On the free side of a foam throwing wheel, this piece holds the foam against its hub at 6,000 rpm. The wheel is 102 mm across; its free face lies 12 mm from its middle. The hub's opposite flange is 50 mm across. Three hub posts on a 17 mm radius end 11.5 mm from the middle and take 2.9 mm screws with heads 5.5 mm wide and 2.4 mm high. A central bush of 9 mm diameter ends at 13 mm and can centre the piece. Nothing, screw heads included, may stand more than 17 mm from the wheel's middle, where the guard ends. Each launcher has three; plan for 6,000 a year.

The foam has to be held over a wide ring, because screw heads alone would sink into it. A flat disc 50 mm across matches the hub's flange, so both sides grip the foam equally. It lands on the posts at 11.5 mm and so presses the foam in by 0.5 mm, about 2 per cent of its width. The posts, not the foam, then take the screws' pull.

Glass-filled PA6 keeps a thin disc stiff between three screws. At 2.5 mm thick, its outer face lies at 14 mm and the screw heads end at 16.4 mm, inside the 17 mm limit.

The centre hole is 9.3 mm, so the bush centres the disc with 0.15 mm all round and it runs quietly. Three 3.4 mm holes clear the screws and leave the centring to the bush. It is moulded in a simple two-plate mould, with 1 degree of draft on the rim.

The part in FreeCAD (millimetres):

```python
"""Clamp disc. z = 0 is its face on the foam, 11.5 mm from the wheel's middle; z points away from the wheel."""

import math
import FreeCAD as App
import Part
from FreeCAD import Vector


def sin(angle):
    return math.sin(math.radians(angle))


def cos(angle):
    return math.cos(math.radians(angle))


def tan(angle):
    return math.tan(math.radians(angle))


WALL = 2.5
DRAFT = 1
SMALL_CLEAR = 3.4
HUB_D = 50
HUB_RING = 17
BUSH_D = 9


def holes(places, d, start, end):
    """Round holes along z, d across."""
    return [Part.makeCylinder(d / 2, end - start, Vector(x, y, start)) for x, y in places]


def ring_of(radius, count, start=0):
    return [(radius * cos(start + 360 * k / count), radius * sin(start + 360 * k / count)) for k in range(count)]


CENTRE = [(0, 0)]

disc = Part.makeCone(HUB_D / 2 + WALL * tan(DRAFT), HUB_D / 2, WALL)
disc = disc.cut(holes(CENTRE, BUSH_D + 0.3, 0, WALL))
disc = disc.cut(holes(ring_of(HUB_RING, 3), SMALL_CLEAR, 0, WALL))

result = disc
Part.show(result)
```
